- Holds the outer ring of a motor's front bearing in its aluminium seat, so that it neither creeps nor shifts when the seat warms and loosens.
- Datum: rear face of the bearing boss, on the shaft's axis.
- Bearing: outer ring 47 mm, its flat face reaching in to 39.4 mm. It stands 0.04 to 0.24 mm proud of the boss.
- Boss: 54 mm diameter, with three M4 threads on a 58 mm circle at 90°, 210° and 330°, each in a round lug of nearly 8 mm.
- A 26 mm shaft collar turns in the middle.
- Parts of the winding begin 3.5 mm behind the bearing at 270°, and 5.5 mm behind it elsewhere; within 37 mm of the axis the space is otherwise free.
- Axial load: 121 N rearward.
- It is slipped over the shaft before the bearing.
- 4,000 a year.

The ring's height above the boss varies by 0.2 mm, so the keeper has to bend and still press at either extreme. Hard 301 spring strip, 2 mm thick, does this without taking a set, where soft sheet might. The part is flat, so a laser cuts it with no tooling, and tumbling takes off the burrs.

The bore is 41 mm. It covers 3 mm of the outer ring all round and stays clear of the bearing's seal, which starts inside 39.4 mm. The outside matches the boss at 54 mm. Three round lugs of 10.5 mm carry the screws in 4.5 mm holes, and 3 mm radii blend them into the ring. At 2 mm it stays inside the 3.5 mm in front of the winding. The button heads of its M4 screws add 2.2 mm; at their three angles there are 5.5 mm, which leaves 1.3 mm.

CAD program (build123d, mm):

```python
"""Bearing keeper, drawn flat. z = 0 is its face on the bearing, here 0.2 mm behind the boss; z points to the rear."""

import math
from build123d import *

CLEAR = {3: 3.4, 4: 4.5}
FRONT_BOSS_D = 54
KEEPER_T = 2
KEEPER_BORE_D = 41
KEEPER_PCD = 58
KEEPER_LUG_D = 10.5
PLATE_BLEND = 3


def lugged_ring(d, pcd, lug_d, angle, blend):
    """A disc with three round lugs."""
    with BuildSketch() as sketch:
        Circle(d / 2)
        with PolarLocations(pcd / 2, 3, angle):
            Circle(lug_d / 2)
        fillet([v for v in sketch.vertices() if abs(math.hypot(v.X, v.Y) - d / 2) < 1e-4 and abs(v.Y) > 1e-4], blend)
    return sketch.sketch


KEEPER_ANGLE = 90

with BuildPart() as part:
    with BuildSketch():
        add(lugged_ring(FRONT_BOSS_D, KEEPER_PCD, KEEPER_LUG_D, KEEPER_ANGLE, PLATE_BLEND))
        Circle(KEEPER_BORE_D / 2, mode=Mode.SUBTRACT)
        with PolarLocations(KEEPER_PCD / 2, 3, KEEPER_ANGLE):
            Circle(CLEAR[4] / 2, mode=Mode.SUBTRACT)
    extrude(amount=KEEPER_T)

result = part.part
```
